Behind the floating rear bearing of a generator, the end plate's 120 mm bore needs a cover that keeps grease in and water out (IP54) and backs up a wave spring. From the face on which the cover seats, the bearing's outer ring lies 7 mm inside and the shaft's tail 6 mm inside; the spring, 105 mm inside and 119.6 mm outside, must be held at 3 mm against the ring, where it pushes with 500 N; and the seat, a recess 162 mm wide, has a 124 x 2 mm O-ring and four M6 threads on a 140 mm circle, at 45° to the vertical. Every 2,000 running hours fresh grease goes in through an M8 x 1 nipple with 5.5 mm of thread and the old comes out at the bottom, at some 130 °C, through a port that an M8 x 1 taper plug shuts the rest of the time; the yearly need is 300.

The spring fixes the spigot: 7 mm to the bearing less 3 mm for the spring leaves 4 mm. It is 119.9 mm across, to slip into the bore. A 101 mm recess inside it leaves a land some 9 mm wide, which supports the spring over almost its whole width, and keeps the cap 6 mm away from the shaft's tail.

Feed and outlet are two M8 x 1 ports on a 43 mm radius. The outlet's plug keeps grease in and water out, and is taken out before the grease gun goes on, so that no pressure builds up behind the cap. They open straight into the recess, so no channel has to be cut. The 6 mm flange is just thick enough for the nipple's 5.5 mm of thread.

The flange is 158 mm across, 2 mm clear of its seat all round, and its four 6.6 mm holes lie outside the O-ring, so water in them can't reach the bearing. Each bolt holds only 500 / 4 = 125 N of the spring's push.

It is a plain round piece at 300 a year: turned from 6061 billet, then drilled and tapped.

CAD program (CadQuery, mm):

```python
"""Rear cap. It shuts the rear plate's bore, and its spigot is the wave spring's seat."""

import math

import cadquery as cq

HOUSING_LENGTH = 226
REAR_RIM = 8
REAR_JOINT = -HOUSING_LENGTH / 2
REAR_FACE = REAR_JOINT - REAR_RIM
LEAD_IN = 1
BROKEN = 0.5
TOP = 90
REAR_BEARING = (55, 120, 29, 75.8)  # ISO 15 size 6311, floating
REAR_BEARING_X = -114
WAVE_ID = 105
WAVE_ROOM = 3
DRAIN_ANGLE = TOP + 180
CAP_PLAY = 0.1
CAP_FILLET = 2
CAP_BOLTS = 4
CAP_BOLT_START = 45
REAR_CAP_D = 158
REAR_CAP_FLANGE = 6
REAR_BOLT_R = 70
REAR_BOLT_HOLE = 6.6
GREASE_D = 8
GREASE_IN, GREASE_OUT = 30, DRAIN_ANGLE
REAR_GREASE_R = 43


def grease_ports(r):
    return [(r * math.cos(math.radians(a)), r * math.sin(math.radians(a))) for a in (GREASE_IN, GREASE_OUT)]


REAR_CAP_SPIGOT = REAR_BEARING_X - WAVE_ROOM - REAR_FACE

rim, spigot, recess, tip = REAR_CAP_D / 2, (REAR_BEARING[1] - CAP_PLAY) / 2, WAVE_ID / 2 - 2, REAR_CAP_SPIGOT

cap = (
    cq.Workplane("XZ")
    .moveTo(0, 0)
    .lineTo(recess - CAP_FILLET, 0)
    .tangentArcPoint((recess, CAP_FILLET), relative=False)
    .lineTo(recess, tip)
    .lineTo(spigot - BROKEN, tip)
    .lineTo(spigot, tip - BROKEN)
    .lineTo(spigot, 0)
    .lineTo(rim - BROKEN, 0)
    .lineTo(rim, -BROKEN)
    .lineTo(rim, LEAD_IN - REAR_CAP_FLANGE)
    .lineTo(rim - LEAD_IN, -REAR_CAP_FLANGE)
    .lineTo(0, -REAR_CAP_FLANGE)
    .close()
    .revolve(360, (0, 0), (0, 1))
)
cap = (
    cap.copyWorkplane(cq.Workplane("XY", origin=(0, 0, tip)))
    .polarArray(REAR_BOLT_R, CAP_BOLT_START, 360, CAP_BOLTS)
    .hole(REAR_BOLT_HOLE)
    .pushPoints(grease_ports(REAR_GREASE_R))
    .hole(GREASE_D)
)

result = cap
```
